This is the arm's half of a drone's folding joint. Datum: centre of the joint face; x outward along the arm, y toward the hinge pin.

- Arm tube: 40 mm outside, with its end at x = 12. It is joined for good and mustn't turn. Its vertical lies 23° to either side of the pin's axis, depending on the corner; one design serves all.
- Pin: at x = 0, y = 35, in two bushes 8 mm outside with 1 mm flanges, between fork faces 20.2 mm apart.
- The frame's half-round tongue, 45.1 mm in bore, reaches x = 38 opposite the pin.
- A hand-turned sleeve clamps the tongue. Shut, it has a 48.3 mm bore from x = 38.4 to 48, then M48 x 3 to x = 89. It opens by 24 mm outward. Its M4 stop screw, 22.5 mm from the axis, travels from x = 50 to 74 and must stop there. Vibration mustn't loosen it.
- An 11 mm wire bundle passes through.
- Load: 200 N upward at x = 478.
- 1,200 a year.

Nearly everything here is round about the arm, so the part is turned. Its blank is sawn from an extrusion that already has the hinge lug, which saves milling it out of a large bar. 6061-T6 is anodised against the sliding sleeve.

The 40.2 mm bore takes 76 mm of tube with a 0.1 mm glue gap. Outside, a 45 mm barrel seats the tongue and a 48.2 mm land guides the sleeve. An O-ring groove in the land adds drag against loosening.

Between land and thread the diameter drops to 44 mm, where the stop screw runs until it meets the thread at x = 76. There the socket alone would see 200 x 433 / 2,536 mm³ = 34 MPa.

The lug is 18 mm wide, which leaves 0.2 mm beside the flanges. Four countersunk rivet holes lie 23° off the pin's axis; each corner uses the two that stand upright.

The model, in CadQuery:

```python
"""Arm socket."""

import cadquery as cq

FOLD_LEAN = 23
TUBE_D = 40
TUBE_SEAT = 12
PIN_OFFSET = 35
KNUCKLE_R = 8
BUSH_D = 8
LUG_W = 18
WIRE_BORE = 32
BARREL_D = 45
HEAD = 12
LAND = (39, 45)
LAND_D = 48.2
LOCK_THREAD = 48
LOCK_THREAD_X = (76, 88)
RELIEF_D = 44
O_RING_X = (40.5, 43.2)
O_RING_SEAT = 45
SLEEVE_D = 57
RIVET_X = 28
RIVET_HOLE = 3.3
RIVET_HEAD = 6


def turned(profile):
    """Revolves a profile of (diameter, place along the axis) about X."""
    return cq.Workplane("XY").polyline([(x, d / 2) for d, x in profile]).close().revolve(360, (0, 0), (1, 0))


UPRIGHTS = [flip + lean for flip in (0, 180) for lean in (-FOLD_LEAN, FOLD_LEAN)]  # straight up, for each corner's roll

SOCKET_OUTSIDE = [(BARREL_D, HEAD), (BARREL_D, LAND[0]), (LAND_D, LAND[0]), (LAND_D, LAND[1]), (RELIEF_D, LAND[1]), (RELIEF_D, LOCK_THREAD_X[0]),
                  (LOCK_THREAD, LOCK_THREAD_X[0]), (LOCK_THREAD, LOCK_THREAD_X[1] - 2), (RELIEF_D, LOCK_THREAD_X[1])]
SOCKET_BORE = [(TUBE_D + 1.2, LOCK_THREAD_X[1]), (TUBE_D + 0.2, LOCK_THREAD_X[1] - 0.5), (TUBE_D + 0.2, TUBE_SEAT), (WIRE_BORE + 4, TUBE_SEAT), (WIRE_BORE, TUBE_SEAT - 2)]
SOCKET_MOUTH = 1.5  # chamfer where the wires bend out of the joint face
RIVET_SINK = (RIVET_HEAD + 0.4 - RIVET_HOLE) / 2

# head with the hinge lug
lug_length = PIN_OFFSET + KNUCKLE_R
lug = cq.Workplane("YZ").center(lug_length / 2, 0).rect(lug_length, LUG_W).extrude(HEAD)
part = (
    cq.Workplane("YZ")
    .circle(BARREL_D / 2)
    .extrude(HEAD)
    .union(lug)
    .edges("|X")
    .filter(lambda e: 0 < e.Center().y < BARREL_D / 2)
    .fillet(7)
)

# barrel, bore and O-ring groove
part = (
    part.union(turned([(0, HEAD), *SOCKET_OUTSIDE, (0, LOCK_THREAD_X[1])]))
    .cut(turned([(0, LOCK_THREAD_X[1]), *SOCKET_BORE, (WIRE_BORE, SOCKET_MOUTH), (WIRE_BORE + 2 * SOCKET_MOUTH, 0), (0, 0)]))
    .cut(turned([(O_RING_SEAT, O_RING_X[0]), (SLEEVE_D, O_RING_X[0]), (SLEEVE_D, O_RING_X[1]), (O_RING_SEAT, O_RING_X[1])]))
)

# knuckle and its bush hole
pin = cq.Workplane("XY", origin=(0, PIN_OFFSET, 0))
part = part.union(pin.circle(KNUCKLE_R).extrude(LUG_W / 2, both=True))
part = part.cut(pin.circle(BUSH_D / 2).extrude(LUG_W, both=True))

# countersunk rivet holes
rivet = (
    cq.Workplane("XZ", origin=(RIVET_X, 0, 0))
    .polyline([
        (0, 0),
        (RIVET_HOLE / 2, 0),
        (RIVET_HOLE / 2, BARREL_D / 2 - RIVET_SINK),
        (RIVET_HOLE / 2 + RIVET_SINK, BARREL_D / 2),
        (0, BARREL_D / 2),
    ])
    .close()
    .revolve(360, (0, 0), (0, 1))
)
for roll in UPRIGHTS:
    part = part.cut(rivet.rotate((0, 0, 0), (1, 0, 0), roll))

result = part
```
